The front of the spotlight needs a dark cover that lets 31 lenses show, hides the circuit board and backs the sponge sheet that presses the lenses down.

Origin on the lamp's axis. The lenses stand on a hexagonal grid of 35 mm pitch, in rows of 2, 5, 6, 5, 6, 5 and 2, each row centred and 30.3 mm from the next. Their fronts are up to 28 mm across. Eighteen pillars with M3 threads carry the cover, six on each of three radii: 94.5 mm starting at 0°, 80.8 mm at 30° and 53.5 mm at 10.9°, every 60°. The housing's bore is 230 mm.

The sponge, 1.5 mm thick, is squeezed by 0.5 mm and must press evenly on all lenses. Air to 40 °C, strong light from behind. We build 2,000 lamps a year.

A flat disc does the whole job, since the pillars already set its height. At 2,000 a year it is laser-cut, with no tool to pay for, from 1.21 mm aluminium 5052, then powder coated dark.

The lens holes are 29 mm, at least 0.5 mm clear of each lens all round, so a lens that sits slightly off centre is not pushed aside. That leaves webs of 6 mm between lenses. Each M3 hole is 3.4 mm; the inner twelve lie in the middle of three lenses, with 4 mm of metal to each. All webs are well over one sheet thickness, so they cut cleanly.

Eighteen screws spread over the face, and not only round the edge, keep the thin sheet from bowing under the sponge. The disc is 228 mm across, which leaves at least 1 mm all round in the housing and nearly 7 mm of metal outside the outermost lens holes.

CAD program (FreeCAD, mm):

```python
"""Mask."""

from math import cos, radians, sin
import FreeCAD as App
import Part
from FreeCAD import Vector

CLEAR = {3: 3.4, 4: 4.5, 6: 6.6}
LENS_PITCH = 35
LENS_D = 29
LENS_ROWS = {3: 2, 2: 5, 1: 6, 0: 5, -1: 6, -2: 5, -3: 2}
LENSES = [((k - (n - 1) / 2) * LENS_PITCH, row * LENS_PITCH * sin(radians(60))) for row, n in LENS_ROWS.items() for k in range(n)]
MASK_D, MASK_T = 228, 1.21
MASK_SCREWS = [(r * cos(radians(a + k)), r * sin(radians(a + k))) for r, a in ((94.5, 0), (80.8, 30), (53.5, 10.9)) for k in range(0, 360, 60)]

holes = [Part.makeCylinder(LENS_D / 2, MASK_T + 2, Vector(x, y, -1)) for x, y in LENSES]
holes += [Part.makeCylinder(CLEAR[3] / 2, MASK_T + 2, Vector(x, y, -1)) for x, y in MASK_SCREWS]
mask = Part.makeCylinder(MASK_D / 2, MASK_T).cut(holes)

result = mask
Part.show(result)
```
